- Drives a small submersible forward with 43 N while turning anticlockwise, seen from astern.
- Motor: 0.35 N m at 2,400 rpm, 0.6 N m peak.
- Datum: the plane where the shaft's slit collet is 9 mm across; distances run aft.
- Collet: taper 1 in 4 on diameter, from -2 to 10 mm, then a 6 mm threaded stem to 26 mm. An M6 acorn nut, 10 mm across flats, seats at 20 mm and draws the taper tight.
- A push-in seal housing ends at -16 mm. The hub must stop it if it creeps out by more than about 2 mm.
- The surrounding nozzle is at least 101.4 mm across from 0 to 32 mm; ahead of 0 its ribs come closer.
- Sea and fresh water, occasional grit and rope; replaced on the boat. 300 a year.

Three twisted blades repeated 300 times a year justify a mould. Glass-filled nylon keeps them stiff and doesn't corrode.

The diameter is 100 mm, which leaves 0.7 mm at the nozzle's narrowest point beside the blades. The pitch is 90 mm, left-handed for the required rotation. Each blade spans at most about 69° of its 120° share, so blades never overlap and a mould can open straight along the axis. The blades' roots run from about 2 to 18 mm, so the hub is straight there, 13 mm across, and tapers only beyond. A hub that is widest at 10 mm would catch the mould, with undercuts of about 0.11 mm on both sides of each root. The blades thin from 2.8 mm near the hub to about 1.1 mm at the tip, with 0.8 mm edges that fill and survive handling.

The bore copies the collet's taper, so tightening the nut grips the shaft without a key. The hub wall is only about 1.6 mm at the wide end of the taper, so the nut must be tightened lightly.

The hub's nose reaches to -14 mm, 2 mm from the seal housing, and acts as its stop. The gate sits in a notch 0.8 mm below the nut's seat, where its stub can't tilt the nut.

The model, in CadQuery:

```python
"""Port propeller."""

import math
import cadquery as cq

SIDES = (1, -1)
CONE_X = 62
CARTRIDGE_LENGTH = 14
PROP_D, PROP_PITCH, PROP_X, PROP_HUB, PROP_HUB_D = 100, 90, 32, 20, 13
GATE_R, GATE_DRILL, GATE_NOTCH, GATE_NOTCH_DEPTH = 4.8, 2.4, 3.3, 0.8  # a hub's gate lies in a notch below the nut's seat, and a drill's point takes off its vestige
HUB_GAP = 2  # a cartridge that creeps out meets the hub's nose while its O-ring still seals
HUB_STRAIGHT = (2, 18)  # the hub doesn't taper along the blades' roots, so that both halves of the mould draw off it


def turned(profile):
    """Revolves rows of (diameter, z) about the z axis."""
    return cq.Workplane("XZ").polyline([(d / 2, z) for d, z in profile]).close().revolve(360, (0, 0, 0), (0, 1, 0))


def taper_d(z):
    """The 1:4 taper that collet and hub share."""
    return 9 - z / 4


BLADE = [(4, -2.5, 2.5, 2.6), (7, -4.6, 4.6, 2.8), (11, -7.2, 7.6, 2.8), (16, -10.5, 11.3, 2.7), (23, -15, 16.5, 2.4), (30, -19, 21, 2.1), (37, -25, 22, 1.8), (44, -31, 21, 1.4), (51, -36, 18, 1.1)]  # reach, two edges, thickness
BLADE_EDGE = 0.8
PROP_NOSE = CONE_X - CARTRIDGE_LENGTH - HUB_GAP - PROP_X


def blade_section(reach, first, last, thickness, pitch):
    """A lens on the helicoid of that pitch, with a land at each edge."""
    steep = math.hypot(1, pitch / (2 * math.pi * reach))
    faces = []
    for side in SIDES:
        points = []
        for k in range(7):
            y, swell = first + (last - first) * k / 6, 1 - (k / 3 - 1) ** 2
            half = (BLADE_EDGE + (thickness - BLADE_EDGE) * swell) * steep / 2
            points.append(cq.Vector(reach, y, PROP_HUB / 2 + pitch * math.atan2(y, reach) / (2 * math.pi) + side * half))
        faces.append(points)
    back, face = faces[0], faces[1][::-1]
    return cq.Wire.assembleEdges([
        cq.Edge.makeSpline(back, parameters=list(range(7))),
        cq.Edge.makeLine(back[-1], face[0]),
        cq.Edge.makeSpline(face, parameters=list(range(7))),
        cq.Edge.makeLine(face[-1], back[0]),
    ])


hand = -1
nose = PROP_NOSE

sections = [blade_section(reach, hand * first, hand * last, thickness, hand * PROP_PITCH) for reach, first, last, thickness in BLADE]
disc = cq.Workplane("XY").cylinder(3 * PROP_HUB, PROP_D / 2).rotate((0, 0, 0), (0, 0, 1), 180)
blade = cq.Workplane(obj=cq.Solid.makeLoft(sections)).intersect(disc)

wheel = turned([(0, -nose), (PROP_HUB_D - 0.75, -nose), *[(PROP_HUB_D, z) for z in HUB_STRAIGHT], (PROP_HUB_D - 0.3, PROP_HUB), (0, PROP_HUB)])
wheel = wheel.rotate((0, 0, 0), (0, 0, 1), 180)
for k in range(3):
    wheel = wheel.union(blade.rotate((0, 0, 0), (0, 0, 1), 120 * k))

bore = turned([(0, -nose), (taper_d(-2.4) + 0.36, -nose), (taper_d(-2.4), -2.4), (taper_d(11), 11), (6.5, PROP_HUB), (0, PROP_HUB)])
notch = (
    cq.Workplane("YZ", origin=(0, 0, PROP_HUB))
    .placeSketch(cq.Sketch().trapezoid(GATE_NOTCH, 2 * GATE_NOTCH_DEPTH, 80, angle=180))
    .extrude(PROP_HUB_D / 2)
)
drill_point = cq.Solid.makeCone(GATE_DRILL / 2, 0, 0.3 * GATE_DRILL, cq.Vector(GATE_R, 0, PROP_HUB - GATE_NOTCH_DEPTH), cq.Vector(0, 0, -1))

result = wheel.cut(bore).cut(notch).cut(cq.Workplane(obj=drill_point))
```
